The fixed half of a small outrunner motor that drives a drone's propeller. Annual need: 40,000. Datum: centre of the mounting face, z up, mm.
- Airframe: four M3 screws from below, entering 3.7; one pair 19 apart at 45°, the other 16 apart at 135°.
- Stator: bore 10.04, from z 7.5 to 19.5, bonded on; its windings hang down to z 5.3.
- Two ball bearings, 3 x 8 x 4, one at each end, z 0 to 4 and 15.5 to 19.5. Outer rings are fixed here; the rotor pulls the lower one upward with 14 N, preload included.
- Rotor: 28 across outside, lower rim at z 5, up to 10,200 rpm.
- Three motor leads, 1.5 thick, leave side by side toward −x at z 2.5.
- Torque 0.2 N m at peak. Cooling air must pass from below.
- The airframe's opening is 29.2 across.

Both bearings must share one axis and sit in seats good to hundredths of a millimetre, so this is a turned part. I take 6061-T6 bar, which machines cleanly and carries heat out of the stator.

The seats are 7.988 mm, a light press on the 8 mm outer rings. Each is 4 mm deep and ends at a shoulder with a 6.8 mm bore. The lower bearing is pushed up against its shoulder, so thrust goes straight into the metal and not into the press fit.

The 10 mm tube carries the stator and leaves 1 mm of wall round the bearings. A 12 mm step holds the stator at z = 7.5 mm, keeping the windings 1.3 mm off the plate.

The plate is 28 mm across and 4 mm thick: enough thread for the screws, and 1 mm below the rotor's rim. Three 4 mm holes pass air, and a 6 mm slot lets the leads out.

CAD program (build123d, mm):

```python
"""Motor base."""

import math
from build123d import *

MOTOR_HOLES = [(9.5, 45), (8, 135), (9.5, 225), (8, 315)]
MOTOR_D, BASE_T, STATOR_SEAT_D, STATOR_Z, TUBE_D = 28, 4, 12, 7.5, 10
STATOR_H = 12
BEARING, BEARING_SHOULDER_D, BEARING_PRESS = (3, 8, 4), 6.8, 0.012  # 693ZZ in N7 seats; C3 clearance leaves them play
BASE_VENT_D, BASE_VENT_R, LEAD_SLOT_W, LEAD_SLOT_R = 4, 10, 6, 10.5
EDGE = 0.3


def polar(r, degrees):
    return r * math.cos(math.radians(degrees)), r * math.sin(math.radians(degrees))


def turned(profile, blend=0, corners=()):
    """A solid of revolution about z from its (radius, z) outline. blend rounds the corners whose numbers are listed."""
    with BuildPart() as part:
        with BuildSketch(Plane.XZ) as sketch:
            Polygon(*profile, align=None)
            for k in corners if blend else ():
                fillet(sketch.vertices().sort_by_distance(profile[k])[0], blend)
        revolve(axis=Axis.Z)
    return part.part


def motor_holes(r=0):
    return [(r + polar(*hole)[0], polar(*hole)[1]) for hole in MOTOR_HOLES]


BASE_TOP = STATOR_Z + STATOR_H


def base_profile():
    seat, shoulder, tube, rim = (BEARING[1] - BEARING_PRESS) / 2, BEARING_SHOULDER_D / 2, TUBE_D / 2, MOTOR_D / 2
    return [(seat + EDGE, 0), (rim - 1, 0), (rim, 1), (rim, BASE_T), (STATOR_SEAT_D / 2, BASE_T), (STATOR_SEAT_D / 2, STATOR_Z), (tube, STATOR_Z), (tube, BASE_TOP - EDGE), (tube - EDGE, BASE_TOP),
            (seat + EDGE, BASE_TOP), (seat, BASE_TOP - EDGE), (seat, BASE_TOP - BEARING[2]), (shoulder, BASE_TOP - BEARING[2]), (shoulder, BEARING[2]), (seat, BEARING[2]), (seat, EDGE)]


def base_vents():
    return [polar(BASE_VENT_R, a) for a in (0, 90, 270)]


with BuildPart() as base:
    add(turned(base_profile()))
    with BuildSketch():
        with Locations(*motor_holes()):
            Circle(3 / 2)  # M3
        with Locations(*base_vents()):
            Circle(BASE_VENT_D / 2)
        SlotCenterPoint((-MOTOR_D / 2, 0), (-LEAD_SLOT_R, 0), LEAD_SLOT_W)
    extrude(amount=BASE_T, mode=Mode.SUBTRACT)

result = base.part
```
